- Holds four rubber flaps against the curved front skirt of a mower deck. The flaps keep stones in and let tall grass through.
- The skirt has an outer radius of 600 and hangs 40 below the deck plate.
- The flaps are 4 thick and lie side by side, cut flat. Each covers nearly 24 degrees of the arc.
- M6 bolts, 22 below the deck plate, pass through everything. There are 16 of them, every 6 degrees from -45 to 45.
- Grass and stones push on the flaps all day; a torn flap is changed in the field.
- One per machine, 200 a year, exposed to wet grass and knocks.

Bolt heads alone would pull through the rubber, so a steel strip spreads their force along all four flaps. One long strip also bends the flat rubber to the skirt's curve and holds the joints between flaps in line.

It is laser-cut from 2 mm S235 with its 16 holes and then rolled to an inner radius of 604 mm, the skirt's radius plus the rubber. The bolts are only 63 mm apart, so 2 mm is stiff enough to press between them.

The strip is 24 mm high, 12 to each side of the bolts. Its lower edge lies 34 mm below the deck plate, so the skirt backs the whole clamped band. It runs 2 degrees past the last bolts, which makes it about 990 mm long. Holes of 6.6 mm allow for the rolling. Its edges are within reach of hands when a flap is changed, so they are broken by 0.3 mm before powder coating.

CAD program (CadQuery, mm):

```python
"""Clamp strip, drawn about the axis of the skirt's arc: z = 0 is the bolts' height, 22 below the deck plate, and +x points forward."""

from math import cos, radians, sin
import cadquery as cq

EDGE_BREAK = 0.3  # cut edges that a hand meets, on pieces too long for the tumbler: broken with a flap wheel before coating
DECK_R = 600
FLAPS = 4
FLAP_BOLTS = 4
FLAP_STEP = 6
FLAP_T = 4
STRIP_T = 2
STRIP_H = 24
CLEAR = {3: 3.2, 5: 5.5, 6: 6.6, 8: 9, 10: 11, 12: 13}


def polar(r, angle):
    return (r * cos(radians(angle)), r * sin(radians(angle)))


FLAP_HOLES = [(k - (FLAP_BOLTS - 1) / 2) * FLAP_STEP for k in range(FLAP_BOLTS)]
FRONT_FLAPS = [(k - (FLAPS - 1) / 2) * FLAP_BOLTS * FLAP_STEP for k in range(FLAPS)]
FLAP_ANGLES = [flap + hole for flap in FRONT_FLAPS for hole in FLAP_HOLES]


def arc_band(r, t, half_angle):
    """Section of a strip rolled to the inner radius r, about the origin and astride +x."""
    return (
        cq.Workplane("XY", origin=(0, 0, -STRIP_H / 2))
        .moveTo(*polar(r, -half_angle))
        .threePointArc((r, 0), polar(r, half_angle))
        .lineTo(*polar(r + t, half_angle))
        .threePointArc((r + t, 0), polar(r + t, -half_angle))
        .close()
    )


def radial(r, angles, z):
    """Places on a rolled strip whose z axis points outward and whose y axis points up."""
    return [cq.Plane(origin=(*polar(r, a), z), xDir=(*polar(1, a + 90), 0), normal=(*polar(1, a), 0)) for a in angles]


STRIP_END = 2  # degrees beyond the last bolt


def flap_strip(angles):
    strip = (
        arc_band(DECK_R + FLAP_T, STRIP_T, angles[-1] + STRIP_END)
        .extrude(STRIP_H)
        .edges()
        .filter(lambda edge: edge.Length() > STRIP_T + 0.02)
        .chamfer(EDGE_BREAK)
    )
    for plane in radial(DECK_R, angles, 0):
        strip = strip.cut(cq.Workplane(plane).circle(CLEAR[6] / 2).extrude(10))
    return strip


result = flap_strip(FLAP_ANGLES)
```
